Laboratory plates stand in this holder on a drawer while a heat press bears on them. 1,000 a year. Datum: its centre, on the tray's upper face.

- Takes the ANSI/SLAS plate base, 127.76 × 85.48 mm with 3.18 mm corners, lowered from above by hand, with 0.3 to 0.5 mm play a side.
- Lies on a flat steel tray. Six nut heads, 6.3 mm in diameter and 1.5 mm high, stand up at (±50, −38), (±50, 37), (6.5, −15) and (6.5, 35).
- Rails under the tray support it along x ±50.
- Posts beside it have inner faces at x ±67.
- The plate may stand at most 5 mm above the tray.
- 500 N downwards, spread over the plate.
- Catches spills; lifts out without tools; autoclaved.

The nut heads are in the way, so they become the location. Six blind pockets, 6.6 mm in diameter and 2 mm deep, drop over them with 0.15 mm play all round. The nest's flat underside rests on the tray, and its own weight holds it.

The floor is 4 mm thick and closed, with 2 mm left over the pockets. Taken as an even load between rails 100 mm apart, 500 N gives 500 × 100 / 8 = 6,250 N mm, about 30 MPa through the middle pockets. That is low for 6061-T6.

A rim 2.5 mm high encloses 128.4 × 86.2 mm, leaving 0.32 and 0.36 mm a side, with a 0.8 mm chamfer to lead the plate in. Outside it measures 133 × 91 mm, which clears the posts by 0.5 mm. It is milled from one piece, so no joint traps liquid.

CAD program (CadQuery, mm):

```python
"""Nest."""

import cadquery as cq

SAFETY_Y = 81
NEST, NEST_IN, NEST_T, NEST_RIM, NEST_LEAD, NUT_POCKET = (133, 91), (128.4, 86.2, 2.2), 4, 2.5, 0.8, (6.6, 2)  # SBS nest
RAIL_X = 50
RAIL_HOLES = range(-38, 163, 25)
RAIL_SCREW_YS = [RAIL_HOLES[k] for k in (0, 3, 5, 8)]
RACK_SCREW_X = 6.5
RACK_SCREW_YS = (-15, 35, 105, 145)
TRAY_SCREWS = [*((s * RAIL_X, y) for s in (1, -1) for y in RAIL_SCREW_YS), *((RACK_SCREW_X, y) for y in RACK_SCREW_YS)]
NEST_NUTS = [p for p in TRAY_SCREWS if p[1] < SAFETY_Y]

length, width, corner = NEST_IN
recess = (
    cq.Workplane("XY", origin=(0, 0, NEST_T))
    .rect(length, width)
    .extrude(NEST_RIM)
    .edges("|Z")
    .fillet(corner)
)

nut_d, nut_depth = NUT_POCKET
nut_pockets = cq.Workplane("XY").pushPoints(NEST_NUTS).circle(nut_d / 2).extrude(nut_depth)

# the lead-in runs around the inner edge of the rim's top
top = NEST_T + NEST_RIM
inner_edge = cq.selectors.BoxSelector(
    (-length / 2 - 1, -width / 2 - 1, top - 0.1),
    (length / 2 + 1, width / 2 + 1, top + 0.1),
    boundingbox=True,
)

nest = (
    cq.Workplane("XY")
    .rect(*NEST)
    .extrude(top)
    .edges("|Z")
    .fillet(3)
    .cut(recess)
    .edges(inner_edge)
    .chamfer(NEST_LEAD)
    .cut(nut_pockets)
)

result = nest
```
